An air cylinder of 80 mm bore needs 3,000 pistons a year. The piston parts the two chambers, is guided in the bore at its rear, and drives a rod through a 16 mm spigot that ends in a head 20 mm across and 2 mm high.

Zero is its front face, where a ring magnet of 76 mm outside diameter rests. A magnet carrier 49 mm in diameter reaches 4.7 mm behind zero and is clamped there. The piston also carries a seal 80 x 70 x 3 mm, a split guide ring 5 mm wide with a 1.5 mm wall, a 1.5 mm O-ring round the spigot, and a rubber bumper 3 mm thick with a 39 mm hole. The bumper's seat may lie up to 13.4 mm behind zero; any more shortens the 75 mm stroke.

The rear cover has a 42 mm recess, 2.8 mm deep, and the bumper must be free to give 1.8 mm. Air enters through the bore wall beside the bumper's seat. Proof load is 7.5 kN.

Everything here is round, so the piston is turned from 6061-T6 bar and passivated. Its body is 13.4 mm long and 79.2 mm across, 0.4 mm clear of the bore all round, so only the seal and guide ring touch.

The guide ring's groove is near the rear face, as far as possible from the rod's front bearing. The seal's groove, 70 mm at its root, lies ahead of it. The rear edge is cut back to 76 mm for 1.5 mm so that air can get round to the face.

A 41 mm hub behind has a 39.6 mm neck that the bumper snaps into. The hub stands 4 mm high, 1 mm beyond the rubber, which leaves the 1.8 mm of travel in the cover's recess. It also hides the rivet head in a pocket 2.2 mm deep. In front, a 49.4 mm pocket takes the magnet carrier, with the O-ring's recess in its floor.

The model, in build123d:

```python
"""Long piston; z = 0 is the face under the bumper, and the front face, the brief's zero, is at z = 13.4."""

import math
from dataclasses import dataclass
from build123d import *

DEAD_LENGTH = 49  # body length less stroke
REAR_STEP = 11.5  # rear face to the start of the bore
FRONT_STEP = 12.5  # front face to the end of the bore
SEAT_LEDGE = 1  # the covers stop on this ledge at each end of the bore
EDGE = 0.3  # broken edges
LEAD = 0.5  # lead-in chamfers
T_MOUTH = 5.2
REAR_LIP = 3  # rear face to the circlip
FRONT_PORT = 20  # from the front face
AIR_HOLE_MARGINS = (1, 2.5)  # bore left between an air hole and the cover's ledge: rear, front
CLIP_THICKNESS = 2.5
CLIP_PLAY = 0.2  # of a cover under its circlip
COVER_PLAY = 0.08  # the least, on the diameter
GLAND_DEPTH = 1.55
ROD_GLAND_DEPTH = 1.2
ROD_GLAND_WIDTH = 2.1
BUSH_LENGTH = 15
BUSH_SEAT = BUSH_LENGTH + 0.3  # the longest bush goes in flush without bottoming
HUB_WALL = 3.5  # of the front cover's hub round the bush
HUB_NECK = 0.7  # a bumper snaps into a neck of this depth, on that hub and on one behind the piston
HUB_GAP = 0.5  # round a hub in the recess that it enters
WIPER_LAND = 1.2
ROD_SEAL_WIDTH = 4
THROAT_LAND = 1
BUMPER_THICKNESS = 3
BUMPER_TRAVEL = 1.8  # at either end of the stroke, before metal would meet metal
PISTON_LENGTH, PISTON_PLAY = 13.4, 0.8
REAR_HUB_HEIGHT = BUMPER_THICKNESS + 1
GALLERY_GAP, GALLERY_LENGTH = 2, 1.5  # the rear end is relieved, so that air passes at the end of the stroke
WEAR_Z, WEAR_WIDTH, WEAR_WALL = 2.5, 5, 1.5  # the ring's wall is sold +0/-0.04
WEAR_PLAY = 0.06
WEAR_SIDE_PLAY = 0.2
SEAL_Z, SEAL_WIDTH, SEAL_DEPTH = 8.9, 3, 5  # groove of a PZ compact piston seal
MAGNET_WALL, MAGNET_THICKNESS, MAGNET_PLAY = 5, 3.5, 0.2
SPACER_FLANGE = 1.9
CUP_WALL, CUP_FLOOR = 3.5, 2  # the spacer's middle is a cup, clamped under the rod's shoulder
CUP_GAP = 0.2  # the spacer touches the piston only with the cup's floor
SPIGOT_D = 16
RIVET_RECESS_D, RIVET_RECESS_DEPTH = 24, 2.2
SPACER_THICKNESS = MAGNET_THICKNESS + MAGNET_PLAY + SPACER_FLANGE  # ahead of the piston
PISTON_Z = REAR_STEP + BUMPER_THICKNESS  # of the retracted piston
RIVET_SEAT_Z = RIVET_RECESS_DEPTH - REAR_HUB_HEIGHT  # in the piston


@dataclass(frozen=True)
class Thread:
    name: str
    d: float
    pitch: float
    drill: float


M12 = Thread("M12", 12, 1.75, 10.4)  # the largest 6H core, so that an M10 bolt passes through the corner holes
M16 = Thread("M16", 16, 2, 14)
G3_8 = Thread("G3/8", 16.66, 1.337, 15.25)


@dataclass(frozen=True)
class Size:
    name: str
    bore: float
    stroke: float
    # extrusion
    square: float
    corner: float
    rib_top: float
    rib_width: float
    relief_width: float
    relief_depth: float
    pair_floor: float
    t_floor: float
    t_angle: float
    # corner holes
    pattern: float
    counterbore_d: float
    counterbore_depth: float
    mount: Thread
    mount_reach: float
    # ports
    port: Thread
    port_depth: float
    port_thread_depth: float
    rear_port: float
    air_hole: float
    plug_d: float
    plug_mouth: float
    plug_length: float
    plug_grip: float  # on the diameter of the ribs, over the crests of the thread
    # circlip, DIN 472
    lip: float
    clip_groove: float
    clip_back: float
    clip_lug: float
    clip_gap: float
    # covers and rod
    rear_boss_d: float
    bumper_d: float
    boss_d: float
    boss_sunk: float
    bush_d: float
    rod: float
    rod_out: float
    rod_nose: tuple
    flats: float
    rod_thread: Thread
    rod_thread_depth: float
    payload_kg: float

    @property
    def length(self):
        return DEAD_LENGTH + self.stroke

    @property
    def rib_foot(self):
        """The rib's flank ends where the T-groove opens."""
        slant = math.radians(self.t_angle)
        return (self.square / 2 * math.sin(slant) - T_MOUTH / 2) / math.cos(slant)

    @property
    def seat(self):
        return self.bore + 2 * SEAT_LEDGE

    @property
    def bore_end(self):
        return self.length - FRONT_STEP

    @property
    def ends(self):
        """Rear and front: z of the end face, the way into the body, and the depths of the circlip and of the ledge."""
        return (0, 1, REAR_LIP, REAR_STEP), (self.length, -1, self.lip, FRONT_STEP)

    @property
    def ports(self):
        return self.rear_port, self.length - FRONT_PORT

    @property
    def air_holes(self):
        rear, front = (margin + self.air_hole / 2 for margin in AIR_HOLE_MARGINS)
        return REAR_STEP + rear, self.bore_end - front

    @property
    def cover_d(self):
        return self.seat - COVER_PLAY

    @property
    def gland_d(self):
        return self.seat - 2 * GLAND_DEPTH

    @property
    def flange(self):
        return FRONT_STEP - self.lip - CLIP_THICKNESS - CLIP_PLAY

    @property
    def boss_top(self):
        return FRONT_STEP - self.boss_sunk

    @property
    def rod_seal_z(self):
        return self.boss_top - WIPER_LAND - ROD_SEAL_WIDTH

    @property
    def hub_d(self):
        return self.bush_d + 2 * HUB_WALL

    @property
    def hub_height(self):
        return BUSH_SEAT + THROAT_LAND - self.rod_seal_z

    @property
    def neck_d(self):
        return self.hub_d - 2 * HUB_NECK

    @property
    def recess_d(self):
        return self.hub_d + 2 * HUB_GAP

    @property
    def cup_d(self):
        return self.recess_d + 2 * CUP_WALL

    @property
    def spacer_length(self):
        return CUP_FLOOR + BUMPER_TRAVEL + self.hub_height - BUMPER_THICKNESS

    @property
    def cup_sunk(self):
        """Depth of the piston's pocket for the spacer's cup."""
        return self.spacer_length - SPACER_THICKNESS

    @property
    def pocket_z(self):
        return PISTON_LENGTH - self.cup_sunk

    @property
    def shoulder_z(self):
        """Of the retracted rod."""
        return PISTON_Z + self.pocket_z + CUP_FLOOR

    @property
    def spigot_length(self):
        return self.pocket_z + CUP_FLOOR - RIVET_SEAT_Z

    @property
    def rod_length(self):
        return self.length + self.rod_out - self.shoulder_z

    @property
    def rod_drill_depth(self):
        return self.rod_thread_depth + 3 * self.rod_thread.pitch

    @property
    def gallery_d(self):
        return self.bore - 2 * GALLERY_GAP

    @property
    def magnet_bore(self):
        return self.gallery_d - 2 * MAGNET_WALL

    @property
    def wear_root(self):
        return self.bore - WEAR_PLAY - 2 * WEAR_WALL

    def push(self, bar):
        """Newtons on the whole piston."""
        return round(bar / 10 * math.pi / 4 * self.bore**2)


LONG = Size(
    name="Long",
    bore=80, stroke=75,
    square=98, corner=5.5, rib_top=59.5, rib_width=32,
    relief_width=54, relief_depth=1, pair_floor=44, t_floor=45.3, t_angle=28,
    pattern=77, counterbore_d=17.5, counterbore_depth=12.5,
    mount=M12, mount_reach=30,
    port=G3_8, port_depth=15, port_thread_depth=11.5, air_hole=5,
    rear_port=18, plug_d=22.5, plug_mouth=15, plug_length=10,
    plug_grip=0.4, clip_groove=85.5,
    lip=4, clip_back=7, clip_lug=8.5, clip_gap=17,
    boss_d=57, boss_sunk=0.5,
    bush_d=34, rear_boss_d=60, bumper_d=70,
    rod=30, rod_out=12, rod_nose=(0.8, 1.2), flats=27, rod_thread=M16,
    rod_thread_depth=21,
    payload_kg=3.4,
)


def half_section(*points):
    """A closed outline of (radius, z) points, to revolve about z."""
    with BuildSketch(Plane.XZ) as section:
        with BuildLine():
            Polyline(*points, close=True)
        make_face()
    return section.sketch


def band(inner_d, outer_d, z, width):
    """The section of a plain ring or groove."""
    return half_section((inner_d / 2, z), (outer_d / 2, z), (outer_d / 2, z + width), (inner_d / 2, z + width))


def rims(part, *places):
    """The circular edges at the given (diameter, z) places."""
    circles = part.edges().filter_by(GeomType.CIRCLE)
    return [e for e in circles for d, z in places if abs(2 * e.radius - d) < 0.001 and abs(e.center().Z - z) < 0.001]


s = LONG

land, hub, pocket, gland = s.bore - PISTON_PLAY, -REAR_HUB_HEIGHT, s.cup_d + 2 * CUP_GAP, SPIGOT_D + 2 * ROD_GLAND_DEPTH
with BuildPart() as part:
    revolve(half_section((SPIGOT_D / 2, hub), (s.hub_d / 2, hub), (s.hub_d / 2, 0), (s.gallery_d / 2, 0), (s.gallery_d / 2, GALLERY_LENGTH),
                         (land / 2, GALLERY_LENGTH), (land / 2, PISTON_LENGTH), (SPIGOT_D / 2, PISTON_LENGTH)), Axis.Z)
    # grooves for the bumper, the wear ring and the seal
    revolve(band(s.neck_d, s.hub_d, -BUMPER_THICKNESS, BUMPER_THICKNESS), Axis.Z, mode=Mode.SUBTRACT)
    revolve(band(s.wear_root, s.bore, WEAR_Z, WEAR_WIDTH + WEAR_SIDE_PLAY), Axis.Z, mode=Mode.SUBTRACT)
    revolve(band(s.bore - 2 * SEAL_DEPTH, s.bore, SEAL_Z, SEAL_WIDTH), Axis.Z, mode=Mode.SUBTRACT)
    # recesses for the rivet, the spacer's cup and the O-ring
    revolve(band(0, RIVET_RECESS_D, hub, RIVET_RECESS_DEPTH), Axis.Z, mode=Mode.SUBTRACT)
    revolve(band(0, pocket, s.pocket_z, s.cup_sunk), Axis.Z, mode=Mode.SUBTRACT)
    revolve(band(0, gland, s.pocket_z - ROD_GLAND_WIDTH, ROD_GLAND_WIDTH), Axis.Z, mode=Mode.SUBTRACT)
    chamfer(rims(part, (RIVET_RECESS_D, hub), (pocket, PISTON_LENGTH)), LEAD)
    chamfer(rims(part, (s.hub_d, hub), (s.gallery_d, 0), (land, GALLERY_LENGTH), (land, PISTON_LENGTH), (gland, s.pocket_z)), EDGE)

result = part.part
```
